Job: the rear half of a toy robot's upper arm, between a twisting joint at the top and the elbow. The seam is the plane across the arm through its axis. Zero is where the elbow's axis, which runs front to back, crosses it.

Top: the shoulder's peg comes down the arm's axis. It is 9.2 mm across from 13.8 to 10.1 mm above the elbow, then has a flange 12.2 mm across that ends 8.5 mm above. It carries a rubber ring, 7 × 1.5 mm, that needs a bore of 9.5 mm.

Bottom: the forearm's lugs face each other 7.35 mm from the seam on either side, with 7.5 mm bores that are blind at 11.1 mm. Between them a radius of 7.5 mm is free. In the rear lug a 9.6 mm seat, 7.35 to 9.1 mm from the seam, takes a friction ring of 7 × 1.5 mm.

Seam: the front half has a boss on the elbow's axis, whose spigot, 4.2 mm across, reaches 1 mm into this half. A thread-forming screw, 2.2 × 6.5 mm with a 4.2 mm head, goes into that boss from behind.

The load is 0.01 N m at the elbow, plus a child's hand. The same piece serves both arms: 200,000 a year.

Two joints have to be trapped with few parts, so this is a half shell in moulded ABS with 1.5 mm walls, parted along the arm's axis.

At the top a web with half of a 9.5 mm bore lies between the peg's root and its flange. It is 3.1 mm thick against 3.7 mm of peg, so the arm twists freely and can't pull off.

At the elbow the body narrows to a knuckle that ends 7.2 mm from the seam, 0.15 mm from the forearm's lug. A trunnion 7.2 mm across goes on to 10.4 mm. It stretches the friction ring slightly, and the 9.6 mm seat leaves 1.2 mm for its 1.5 mm cord: a squeeze of a fifth, directed radially, so it doesn't spread the lugs.

The screw that joins the halves lies inside the trunnion, on the elbow's axis. The forearm then covers its head, and the trunnion keeps a wall of about 1 mm round the screw's well.

The model, in build123d:

```python
"""Upper arm back. The origin is the arm's pivot in the shoulder: the elbow's axis lies 31 below it, at z = -31. The back faces +Y."""

import math
from build123d import *

def slope(degrees):
    return math.tan(math.radians(degrees))


def polar(r, degrees, centre=(0, 0)):
    return centre[0] + r * math.cos(math.radians(degrees)), centre[1] + r * math.sin(math.radians(degrees))


def symmetric(points):
    """An outline from its right half, given from the bottom up."""
    return [*points, *((-u, *rest) for u, *rest in points[::-1] if u)]


def oblong(u0, u1, v0, v1, r=0):
    return [(u0, v0, r), (u1, v0, r), (u1, v1, r), (u0, v1, r)]


WALL = 1.5
DRAFT = 1.0
REACH = 45  # a boss, rib or opening that runs out to the skin
PILOT = 1.7
SCREW_HOLE = 2.5
BOSS_D, SPIGOT_D, SPIGOT_H = 4.6, 4.2, 1.0  # a boss's spigot locates the other half
WELL_D, WELL_BORE, WELL_SEAT = 7.2, 4.8, 2.4  # the screw's head bears WELL_SEAT from the seam
PLAY = 0.15
SWIVEL_L, SWIVEL_FLANGE = 3.7, 1.5  # a flanged peg that is trapped between two halves
PEG_R = 4.6
FRONTAL = Plane.XZ
FRONT = 1
BACK = -1
TWIST_Z = -17.2
UPPER_ARM = 31
CUFF = [(11.2, 0.9), (12, 1.7), (11.9, 4.6), (10.4, 6.6)]  # (radius, down from the swivel)
KNUCKLE, KNUCKLE_HALF = symmetric([(6, -UPPER_ARM - 7, 6.2), (8.6, TWIST_Z - 3, 2)]), 7.2


def outline(plane, points, height=0, inset=0):
    """A closed wire through corners (u, v, radius), anticlockwise, moved inward by inset."""
    corners = [Vector(u, v) for u, v, _ in points]
    ways = [(b - a).normalized() for a, b in zip(corners, corners[1:] + corners[:1])]
    edges, ends = [], []
    for k, corner in enumerate(corners):
        before, after = ways[k - 1], ways[k]
        turn = math.atan2(before.cross(after).Z, before.dot(after))
        inward = Vector(-(before + after).Y, (before + after).X).normalized()
        corner = corner + inward * (inset / math.cos(turn / 2))
        r = points[k][2] and max(points[k][2] - inset * math.copysign(1, turn), 0.3)
        run, bulge = r * math.tan(abs(turn) / 2), math.copysign(r / math.cos(turn / 2) - r, turn)
        ends.append([plane.from_local_coords((p.X, p.Y, height)) for p in (corner - before * run, corner + inward * bulge, corner + after * run)])
    for k, (start, middle, end) in enumerate(ends):
        if points[k][2]:
            edges.append(Edge.make_three_point_arc(start, middle, end))
        edges.append(Edge.make_line(end, ends[(k + 1) % len(ends)][0]))
    return Wire(edges)


def pad(plane, points, levels, side=1, smooth=False):
    """An outline lofted through levels (height, inset) on one side of a plane."""
    return Solid.make_loft([outline(plane, points, side * height, inset) for height, inset in levels], ruled=not smooth)


def prism(plane, points, start, end, side=1, draft=DRAFT):
    """An outline extruded from start to end; it narrows on its way by draft."""
    return pad(plane, points, [(start, 0), (end, abs(end - start) * slope(draft))], side)


def rib(plane, u0, u1, v0, v1, side, start=0, end=REACH):
    return prism(plane, oblong(min(u0, u1), max(u0, u1), min(v0, v1), max(v0, v1)), start, end, side, -0.6)


def turned(plane, at, profile, side=1):
    """A profile (radius, height) revolved about the plane's normal through at."""
    face = Face(Wire.make_polygon([plane.from_local_coords((at[0] + r * 0.6, at[1] + r * 0.8, side * h)) for r, h in profile]))
    return Solid.revolve(face, 360, Axis(plane.from_local_coords((*at, 0)), plane.z_dir))


def post(plane, at, d, start, end, side=1, draft=0.0):
    return turned(plane, at, [(0, start), (d / 2, start), (d / 2 - abs(end - start) * slope(draft), end), (0, end)], side)


def lying(plane, at, heading, profile, side, whole=False):
    """A profile (radius, length) revolved about a line in the seam, which starts at at: the half on that side, or all of it."""
    origin = plane.from_local_coords((*at, 0))
    along = plane.from_local_coords((*polar(1, heading, at), 0)) - origin
    across = plane.z_dir * -side if whole else (plane.z_dir * side).cross(along)
    face = Face(Wire.make_polygon([origin + along * length + across * r for r, length in profile]))
    return Solid.revolve(face, 360 if whole else 180, Axis(origin, along))


def columns(plane, spots, side, wells):
    """What stands in a half's room at each screw: a well for the head, or a boss for the thread."""
    return [post(plane, at[:2], WELL_D if wells else BOSS_D, 0, REACH, side, -DRAFT) for at in spots]


def spigots(plane, spots, side):
    r = SPIGOT_D / 2
    return [turned(plane, at[:2], [(0, -SPIGOT_H), (r - 0.3, -SPIGOT_H), (r, 0.3 - SPIGOT_H), (r, 0.5), (0, 0.5)], side) for at in spots]


def pilots(plane, spots, side, start=-SPIGOT_H):
    """Pilot holes for spots (u, v, height of the hole's floor)."""
    return [post(plane, (u, v), PILOT + 0.1, start - 0.5, floor, side, 0.6) for u, v, floor in spots]


def well_bores(plane, spots, side):
    socket, hole, bore = SPIGOT_D / 2 + 0.1, SCREW_HOLE / 2, WELL_BORE / 2
    profile = [(0, -0.5), (socket, -0.5), (socket, SPIGOT_H), (hole, SPIGOT_H), (hole, WELL_SEAT), (bore, WELL_SEAT), (bore + REACH * slope(DRAFT), REACH), (0, REACH)]
    return [turned(plane, at[:2], profile, side) for at in spots]


def swivel_seat(r):
    """The profile of what a swivel's peg needs free in the shell that holds it."""
    wide, face = r + SWIVEL_FLANGE + 0.5, SWIVEL_L - PLAY
    return [(0, -3), (wide, -3), (wide, 0.25), (r + PLAY, PLAY), (r + PLAY, face), (wide, face + 0.05), (wide, face + 2), (0, face + 2.3)]


def screw_features(plane, spots, side, wells):
    """Inside a BuildPart: bores the wells of a half, or gives its bosses their spigots and pilot holes."""
    if wells:
        add(well_bores(plane, spots, side), mode=Mode.SUBTRACT)
    else:
        add(spigots(plane, spots, side))
        add(pilots(plane, spots, side), mode=Mode.SUBTRACT)


def upper_arm_body(side, wall=0.0):
    cuff = [(0, wall * 1.2), *((r - wall, down + wall * (0.8 if k < 2 else -0.75)) for k, (r, down) in enumerate(CUFF[1:] if wall else CUFF, bool(wall))),
        (0, CUFF[-1][1] + 0.5 - wall)]
    levels = [(0, 0), (KNUCKLE_HALF - 0.6, 0.15), (KNUCKLE_HALF, 0.7)]
    with BuildPart() as half:
        add(lying(FRONTAL, (0, TWIST_Z), -90, cuff, side, bool(wall)))
        add(pad(FRONTAL, KNUCKLE, [(-1, wall), (KNUCKLE_HALF - wall, wall + 0.2)] if wall else levels, side))
    return half.part


side = BACK

elbow = [(0, -UPPER_ARM, KNUCKLE_HALF)]
r, end = WELL_D / 2, KNUCKLE_HALF + 3.2
with BuildPart() as room:
    add(upper_arm_body(side, WALL))
    add([rib(FRONTAL, -7.4, 7.4, TWIST_Z - SWIVEL_L + 0.2, TWIST_Z + 1, side, 0, 14), *columns(FRONTAL, elbow, side, side == BACK)], mode=Mode.SUBTRACT)
with BuildPart() as half:
    add(upper_arm_body(side))
    add(turned(FRONTAL, elbow[0][:2], [(0, KNUCKLE_HALF - 1), (r, KNUCKLE_HALF - 1), (r, end - 0.4), (r - 0.4, end), (0, end)], side))
    add(room.part, mode=Mode.SUBTRACT)
    add(lying(FRONTAL, (0, TWIST_Z), -90, swivel_seat(PEG_R), side, True), mode=Mode.SUBTRACT)
    screw_features(FRONTAL, [(0, -UPPER_ARM, KNUCKLE_HALF - 1.2)], side, side == BACK)
    if side == FRONT:
        add(post(FRONTAL, elbow[0][:2], WELL_BORE, KNUCKLE_HALF, end + 1), mode=Mode.SUBTRACT)

result = half.part
```
